Requirements for a bolt that guides the ram of a hand press and takes its return spring. Heights are from the underside of the fixed beam above the ram, with the ram up.
- It slides in a 7.2 mm hole through the beam, which is 25 mm high, and moves down 19.3 mm with the ram.
- In the ram it meets a flat seat 7.1 mm wide, 2 mm below the datum, with an M5 thread 17 mm deep under it. It must stand square there and not work loose; allow for 5 kN of tightening.
- On one bolt of each pair, a spring with a 7.7 mm bore and 9.5 mm outside presses up under the head, at a height of 57 mm, with 12 to 25 N.
- The head passes between two plates 15 mm apart.
- Two per press, 3,000 a year.

A thread alone would let the bolt lean, so a shoulder does the locating. The shank is 7 mm thick, which gives 0.2 mm of play in the beam and still passes through the spring. It is 59 mm long: 57 mm up to the head and 2 mm down to the seat.

Below the shoulder a neck of 3.9 mm, 2 mm long, lets the M5 thread finish clear, so the shoulder pulls down flat. The threaded end reaches 10 mm past the shoulder. That neck has 11.9 mm², so 5 kN of tightening puts 420 MPa into it. Mild steel would yield; quenched and tempered 42CrMo4 does not. The short neck stretches only about 0.004 mm under that load, and settling of the seat and thread can use this up, so the bolt is put in with medium threadlocker on its M5 thread to keep it from working loose.

The bolt is turned from hexagon bar 10 mm across flats, so the 4 mm head needs no forging. The head covers the spring's 9.5 mm, and its corners, 11.5 mm apart, pass between the plates. At the end of the stroke it is still 12.7 mm above the beam. Zinc plating protects it.

The part in OpenSCAD (millimetres):

```openscad
// Guide bolt. A shoulder bolt; the spring bears under its head, on z = 0.

$fn = 96;

M5 = 5;
EDGE = 0.5;
// a bolt's head: across flats, height, radius of its top
HEX_AF = 10;
HEX_H = 4;
HEX_TOP = 4.9;
GUIDE_D = 7;
GUIDE_L = 59;
// their M5 ends
GUIDE_END = 10;
GUIDE_NECK_D = 3.9;
GUIDE_NECK = 2;

eps = 0.01;

module hex_head() {
    intersection() {
        cylinder(h = HEX_H, d = HEX_AF / cos(30), $fn = 6);
        translate([0, 0, -eps])
            cylinder(
                h = HEX_H + 2 * eps,
                r1 = HEX_TOP + (HEX_H + eps) / tan(30),
                r2 = HEX_TOP - eps / tan(30)
            );
    }
}

module shank() {
    end = -GUIDE_L - GUIDE_END;
    rotate_extrude()
        polygon([
            [0, end],
            [M5 / 2 - EDGE, end],
            [M5 / 2, end + EDGE],
            [M5 / 2, -GUIDE_L - GUIDE_NECK],
            [GUIDE_NECK_D / 2, -GUIDE_L - GUIDE_NECK],
            [GUIDE_NECK_D / 2, -GUIDE_L],
            [GUIDE_D / 2, -GUIDE_L],
            [GUIDE_D / 2, eps],
            [0, eps]
        ]);
}

module bolt() {
    union() {
        hex_head();
        shank();
    }
}

bolt();
```
